- Squeezed against a valve's hand lever, this part frees the lever; let go, it locks it at the nearest setting.
- Datum: shaft axis, and the valve's top face as height 0; X runs along the lever.
- Pivot: 3 mm rivet at X 111, height 14. Guides 11.4 mm apart at X 78 and 110.
- Lever above: inside 21 mm wide, underside of its top at height 30, where this part must rest when released.
- Fixed plate, height 0 to 4: notches 5.2 mm wide at radius 53.5, 7 mm at 59.5. Enter from below; clear the plate when squeezed.
- Spring: 16 mm across, 1.5 mm stainless wire, 6 working coils, 42 mm free, at X 180; top end at 29.3.
- A 10 mm stud at X 180.8 ends at height 10 and must end the squeeze at 10°.
- Fingers pull at about X 209, 50 N at most. Lowest point: −36.
- Nose load 579 N sideways.
- Damp rooms; 10,000 yearly.

The piece is a long rocker with a grip at one end and a locking nose at the other. A U-shaped pressing in 2 mm S355 does both, with its keel rounded for the fingers. It is 11 mm wide, which leaves 0.4 mm of play in the guides.

The draw leaves the U open. A second strike pinches the nose nearly shut, to 4.5 mm at its tip, tapering like the notches. Its sides stand upright, so a side load does not push it out.

Squeezed by 10°, the nose drops 1.7 mm below the plate. A raised heel at X 77 to 85 meets the lever's top at rest.

A notch in both walls, 14.6 mm wide, seats the spring's foot; its floor also meets the stud. The spring then pushes with about 54 N, which the fingers feel as 54 × 69 / 98 = 38 N before friction. Shallow ripples under the grip take the fingers and draw without undercut. Paint comes last.

CAD program (CadQuery, mm):

```python
"""Trigger."""

import math
import cadquery as cq

lever_width = 26
lever_thick = 2.5
lever_top = 32.5
lever_rim = 8.5
pivot_x = 111
pivot_z = 14
rivet_hole = 3.2
crown = lever_top - lever_thick
root_r = 53.5
trigger_thick, trigger_width, keel_round, ripple_round, tip_round, back_round = 2, 11, 5, 20, 6, 2
nose_x, nose_top, tip_x, squeeze = root_r + 1, lever_rim - 1, 242, 10
keel = [(90, 5), (103, 5), (128, 1), (176, -11.5), (185, -12), (195, -17), (204, -17.5), (214, -22), (223, -23), (tip_x, -29)]
nose = [(83, 4, 11), (77, 2.3, 10.8), (71, 0.7, 9.6), (63, -0.7, 7.2), (54, -1, 4.5)]  # x, keel and width: pinched to the notches' taper
heel = [(x, crown - 0.1) for x in (77, 85)]  # rests against the lever's crown
trigger_back = [(nose_x, nose_top), (72, nose_top), *heel, (89, 16), (98, 16), (104, 20), (118, 20), (130, 14),
                (189, 0.5), (221, -10), (234, -19), (tip_x + 5, -20)]
spring_x = 180
spring_d = 16
spring_notch = 14.6
stud_d = 10
stud_length = 20
stud_lead = 0.5
stud_x = spring_x + 0.8  # midway in the swing of the spring's foot
stud_arm = stud_x - pivot_x + math.sqrt((stud_d / 2 - stud_lead) ** 2 - (trigger_width / 2 - trigger_thick) ** 2)
spring_z = pivot_z + (crown - stud_length - pivot_z) * math.cos(math.radians(squeeze)) - stud_arm * math.sin(math.radians(squeeze))


def trigger_form(wall=0, pinched=True):
    """What lies inside the trigger's outer skin, or inside its wall, up past its back; the nose shut or still open."""
    high = lever_top + wall
    half = trigger_width / 2 - wall
    start = keel[0][0] - wall
    outline = [(start, keel[0][1]), *keel[1:], (tip_x, high + wall), (start, high + wall)]
    side = cq.Wire.makePolygon([cq.Vector(x, half, z) for x, z in outline], close=True)
    side = side.fillet2D(ripple_round, [v for v in side.Vertices() if keel[0][0] + 1 < v.X < tip_x - 1])
    side = side.fillet2D(tip_round, [min(side.Vertices(), key=lambda v: v.Z)])
    if wall:
        side = side.offset2D(-wall)[0]
    form = (
        cq.Workplane("XZ")
        .add(side)
        .toPending()
        .extrude(2 * half)
        .faces("|Y")
        .edges()
        .filter(lambda e: e.Center().z < crown and e.Center().x > keel[0][0] + 1)
        .fillet(keel_round - wall)
    )
    sections = [form.faces("<X").val().outerWire()]
    for x, z, width in nose:
        width = width if pinched else trigger_width
        fold = (keel_round - trigger_thick) * (width - 2 * trigger_thick) / (trigger_width - 2 * trigger_thick)
        y = width / 2 - wall
        corners = [(-y, z + wall), (y, z + wall), (y, high), (-y, high)]
        section = cq.Wire.makePolygon([cq.Vector(x, *corner) for corner in corners], close=True)
        bottom = [v for v in section.Vertices() if v.Z < crown]
        sections.append(section.fillet2D(fold + trigger_thick - wall, bottom))
    return form.union(cq.Workplane(obj=cq.Solid.makeLoft(sections)))


outside, inside = trigger_form(), trigger_form(trigger_thick)

low = 2 * keel[-1][1]
side = (
    cq.Workplane("XZ", origin=(0, lever_width / 2, 0))
    .polyline([(nose_x, 0), (nose_x - low, low), (trigger_back[-1][0], low), *trigger_back[::-1]])
    .close()
    .extrude(lever_width)
    .edges("|Y")
    .fillet(back_round)
)
notch = (
    cq.Workplane("XZ", origin=(spring_x, lever_width / 2, spring_z))
    .rect(spring_notch, spring_d, centered=(True, False))
    .extrude(lever_width)
)
rivet = (
    cq.Workplane("XZ", origin=(pivot_x, lever_width / 2, pivot_z))
    .circle(rivet_hole / 2)
    .extrude(lever_width)
)

result = outside.cut(inside).intersect(side.cut(notch).cut(rivet))
```
